This rail closes the foot of a sideboard's front and carries its sliding doors. Datum: the case's front face and the rail's top surface.

- It joins two wooden posts, 48 mm wide and 64 deep, whose inner faces are 1440 mm apart.
- Three doors slide on it in two lines. Their feet are tongues 8 mm thick, with front faces 8 and 36 mm behind the datum. A door can be lifted only 6 mm to take it out.
- The cabinet floor lies flush with the rail's top. Its 12 mm thick front lip ends 56.5 mm behind the datum.
- A plinth 14 mm thick and 55 mm high over its arch is glued along the front, its top 24 mm below the datum. Nothing may show below the arch, 79 mm down.
- Load: 500 N spread along the length, with at most 3 mm sag.
- Heated room; 400 a year.

The rail is both a beam and a track, so I make it from one piece of acacia, 64 mm deep to match the posts and 48 mm high. It is planed, then routed.

Rail and plinth together have I ≈ 1 000 000 mm⁴. With E = 10 GPa, 500 N bends them 5 × 500 × 1440³ / (384 × 10 000 × 1 000 000) ≈ 1.9 mm.

Two grooves, 9.6 mm wide, give the 8 mm tongues 1.6 mm of play. They are 4 mm deep, so a door lifted 6 mm clears the rail by 2 mm. An 18.4 mm ridge parts them.

A rebate 12 mm high and 8 mm deep along the rear edge takes the floor's lip flush, with 0.5 mm to spare in front. Each end has a tenon 16 mm thick, 28 high and 34 long, which stops inside the 48 mm post.

The part in CadQuery (millimetres):

```python
"""Bottom rail. The origin is the rail's middle: the case's front face is at y = -32, the rail's top at z = 24."""

import cadquery as cq

WIDTH = 1600
DEPTH = 400
OVERHANG = 32
SIDE = WIDTH / 2 - OVERHANG
FRONT = OVERHANG - DEPTH / 2
POST = 48
OPENING = 2 * (SIDE - POST)
BOTTOM_RAIL = 48
FRAME_D = 64
FLOOR_LIP = 12
TENON_W = 28
TRACK_TENON = (16, 34)
GROOVE = 8
DOOR_Y = (FRONT + 8, FRONT + 36)
DOOR_TONGUE_T = 8
TRACK_W = 9.6
LOWER_TRACK = 4
TRACK_Y = [y + DOOR_TONGUE_T / 2 - FRONT - FRAME_D / 2 for y in DOOR_Y]

tenons = cq.Workplane("XY").box(OPENING + 2 * TRACK_TENON[1], TRACK_TENON[0], TENON_W)

rail = (
    cq.Workplane("XY")
    .box(OPENING, FRAME_D, BOTTOM_RAIL)
    .union(tenons)
    # door tracks
    .faces(">Z")
    .workplane(origin=(0, 0, 0))
    .pushPoints([(0, y) for y in TRACK_Y])
    .rect(WIDTH, TRACK_W)
    .cutBlind(-LOWER_TRACK)
    # floor rebate
    .faces(">Z")
    .workplane(origin=(0, 0, 0))
    .center(0, FRAME_D / 2 - GROOVE / 2)
    .rect(OPENING, GROOVE)
    .cutBlind(-FLOOR_LIP)
)

result = rail
```
